The right side shell of a robot, 4 mm white ASA, must lift on and off the chassis beside the drive wheel, and this part is its lower mount. Measured outward from the robot's centreline, two ears of the 6 mm base plate reach 260 mm, with their top 106 mm above the floor; 249 mm out they have an 8.6 mm hole 110 mm behind the axle and a slot of that width, running fore and aft, 110 mm ahead of it, for bought 8 mm pins with M5 threads. Between the ears the wheel and its motor reach 254 mm out and move up and down, the shell's inside is about 265 mm out, a trolley may knock the shell there with 100 N, and 25 are needed a year.

The shell should drop into place without tools, so the rail carries two pins that point down into the ears. The round hole sets the position and the slot takes up differences in length.

The tight spot is the wheel: 11 mm between motor and shell. Over the middle 180 mm I cut the rail back to 257 mm, which leaves 3 mm to the motor and a strip about 8.5 mm thick. At the ends it widens inward to 241 mm to surround the pins.

The rail is 250 mm long and 20 mm high. A 100 N knock at mid-span, 220 mm between pins, bends the strip with 5.5 N m, about 23 MPa, without counting the shell bonded to it. It is printed with its layers flat, so this load runs along them. Stiffness is tighter than strength: with ASA at 2000 MPa the strip alone would bend about 11 mm and rub on the motor. Bonded to the shell, with a 60 mm high band of its wall working along, it bends about 2 mm. The pins' play adds 0.3 mm, so some 0.6 mm of the 3 mm gap is left, and the adhesive must run unbroken over the rail's whole length.

Printed ASA follows the shell's curve with 0.15 mm for adhesive and bonds to it. Two 6 mm holes, 13 deep, take brass M5 inserts for the pins.

The part in CadQuery (millimetres):

```python
"""Right rail."""

import math
import cadquery as cq

BODY_WALL = 4
LEDGE_Z = 359
EDGE_R = 6
LEVELS = [10, 60, 110, 160, 210, 260, 306, LEDGE_Z - EDGE_R, 390]
OVAL_ROWS = [(a, b, 2.45, b, 2.45) for a, b in [(238, 300), (233, 297), (228, 294), (222, 291), (216, 288), (209, 285), (202, 282), (194, 279), (187, 276)]]
CHEEK_ROWS = [(260, 260, 5.9, 250, 5.0), (266, 262, 5.9, 252, 5.2), (269, 262, 5.8, 254, 5.4), (267, 260, 5.5, 254, 5.4),
              (257, 254, 4.9, 250, 4.9), (236, 243, 4.1, 241, 4.1), (211, 231, 3.4, 231, 3.4), (186, 220, 2.8, 220, 2.8), (166, 211, 2.5, 211, 2.5)]
BLEND = 12
SHELL_PROUD = 7
GLUE_LINE = 0.15
BASE_Z, BASE_T = 100, 6
BASE_TOP = BASE_Z + BASE_T
RAIL_X, RAIL_Y, RAIL_H, RAIL_RELIEF = 241, 125, 20, (257, 90)
RAIL_STUDS = [(249, 110), (249, -110)]


def oval(row, t):
    """The radius of a plan outline at the angle t."""
    half_length, fullness = row[1:3] if math.sin(t) < 0 else row[3:5]
    return (abs(math.cos(t) / row[0]) ** fullness + abs(math.sin(t) / half_length) ** fullness) ** (-1 / fullness)


def blended(p, q):
    """The larger of two radii, with a soft change from one to the other."""
    return (p + q + math.hypot(p - q, BLEND)) / 2


def rings(levels, radius, inset=0, start=90, count=64):
    """A closed spline at each level, from the angle start. With inset they lie one wall inside."""
    wires, angles = [], [2 * math.pi * (i / count + start / 360) for i in range(count)]
    for k, z in enumerate(levels):
        lo, hi = max(k - 1, 0), min(k + 1, len(levels) - 1)
        sway = [math.hypot(1, (radius(k, t + 0.01) - radius(k, t - 0.01)) / 0.02 / radius(k, t)) for t in angles]
        lean = [(radius(lo, t) - radius(hi, t)) / (levels[hi] - levels[lo]) for t in angles]
        radii = [radius(k, t) - inset * math.hypot(s, m) for t, s, m in zip(angles, sway, lean)]
        points = [cq.Vector(r * math.cos(t), r * math.sin(t), z) for r, t in zip(radii, angles)]
        edge = cq.Edge.makeSpline(points, periodic=True, parameters=list(range(count + 1)))
        wires.append(cq.Wire.assembleEdges([edge]))
    return wires


def shell_form(inset=0):
    return cq.Solid.makeLoft(rings(LEVELS, lambda k, t: blended(oval(OVAL_ROWS[k], t) + SHELL_PROUD, oval(CHEEK_ROWS[k], t)), inset))


def make_left_rail():
    """Glued inside the side shell; it spans the wheel and stands on the ears of the base plate, where its studs drop in."""
    base = cq.Workplane("XY", origin=(0, 0, BASE_TOP))
    relief = (
        base.box(2 * RAIL_RELIEF[0], 2 * RAIL_RELIEF[1], RAIL_H, centered=(True, True, False))
        .edges("|Z").fillet(8)
    )
    studs = base.pushPoints(RAIL_STUDS).circle(3).extrude(13)
    return (
        cq.Workplane("XY", origin=(RAIL_X, 0, BASE_TOP))
        .box(40, 2 * RAIL_Y, RAIL_H, centered=(False, True, False))
        .cut(relief)
        .intersect(cq.Workplane(obj=shell_form(BODY_WALL + GLUE_LINE)))
        .cut(studs)
    )


result = make_left_rail().mirror("YZ")
```
